In a robot's neck this part stands on the upward-facing output of the yaw servo (26 mm across, 10 mm spigot, four M3 threads on a 19 mm circle, a twisting lead out of its hollow centre) and carries the pitch servo, which lies on its side with its axis 42 mm above that output. The pitch servo is 40 mm in diameter and 44 mm long, is held only by its back (10 mm spigot, four M3 threads on a 30 mm circle), and has its output face 20 mm to one side of the yaw axis. Beyond it a bracket swings 30° each way about the pitch axis, with corners 30 mm out and 20 mm across. On its outside, from 30 mm out, it carries the roll servo, which is of the same size, and whose axis meets the pitch and yaw axes squarely in one point. Each servo's peak torque is 11 N m, and 20 of the part are made a year.

The pitch servo's back ends up 24 mm from the yaw axis, so the part is an angle with the servo inside it: a foot on the yaw output and an upright behind the servo. That keeps the heavy servo nearly centred over the yaw bearing.

Both plates are 6 mm thick and 40 mm wide, milled from one piece of 6061. In the corner, the roll servo's 11 N m bends a 40 × 6 mm section to 46 MPa; the pitch servo's 11 N m twists the foot instead, with about 25 MPa of shear. The upright's end is rounded to the servo's own radius.

Thickness matters under the swinging bracket. At 30° its corner drops 32.3 mm below the pitch axis, and the foot's top is 36 mm below, so 3.7 mm remain. The roll servo comes closer still: its underside passes the foot's edge, 20 mm out, with 36 cos 30° − 20 sin 30° − 20 = 1.2 mm to spare, so the foot can't be made any thicker or wider there. The M3 heads are therefore sunk in counterbores, with 2.8 mm of metal under them. Each seat has a 10 mm bore for the spigot, and the lower one also lets the lead out through a bush.

CAD program (CadQuery, mm):

```python
"""Neck stem. Reaches away from the yaw servo, and holds the pitch servo inside its angle.
Drawn upside down: the yaw output's face is z = 0, and up is -z."""

import cadquery as cq

CLEAR = {2: 2.4, 2.5: 2.9, 3: 3.4, 4: 4.5, 5: 5.5, 6: 6.6, 10: 11}  # ISO 273 medium
COUNTERBORE = {2: 4.3, 2.5: 5, 3: 6.2, 4: 7.5, 5: 9, 6: 10.5, 10: 16.5}
MOUTH = 0.3
MINI_D = 40
MINI_PILOT = 10
MINI_OUTPUT_PCD, MINI_CASE_PCD, MINI_PLATE = 19, 30, 6
NECK_REACH = 42
MINI_OFFSET = 24  # from an axis to the bracket's plate beside it


def mini_seat(plate, face, back, centre, pcd):
    """Pilot bore and counterbored holes for a miniature servo, which lies against face."""
    return (
        plate.faces(back)
        .workplane(origin=centre)
        .polarArray(pcd / 2, 45, 360, 4)
        .cboreHole(CLEAR[3], COUNTERBORE[3], MINI_PLATE - 2.8)
        .faces(back)
        .workplane(origin=centre)
        .hole(MINI_PILOT)
        .faces(face)
        .edges("%CIRCLE")
        .edges(cq.selectors.RadiusNthSelector(1))  # the pilot, between the screw holes and the rim
        .chamfer(MOUTH)
    )


centre = -NECK_REACH

half, x0 = MINI_D / 2, -MINI_OFFSET - MINI_PLATE

output_plate = (
    cq.Workplane("XY")
    .moveTo(x0, -half)
    .lineTo(0, -half)
    .threePointArc((half, 0), (0, half))
    .lineTo(x0, half)
    .close()
    .extrude(-MINI_PLATE)
)
output_plate = mini_seat(output_plate, ">Z", "<Z", (0, 0, 0), MINI_OUTPUT_PCD)

case_plate = (
    cq.Workplane("YZ", origin=(x0, 0, 0))
    .moveTo(half, -MINI_PLATE / 2)
    .lineTo(half, centre)
    .threePointArc((0, centre - half), (-half, centre))
    .lineTo(-half, -MINI_PLATE / 2)
    .close()
    .extrude(MINI_PLATE)
)
case_plate = mini_seat(case_plate, ">X", "<X", (0, 0, centre), MINI_CASE_PCD)

result = output_plate.union(case_plate)
```
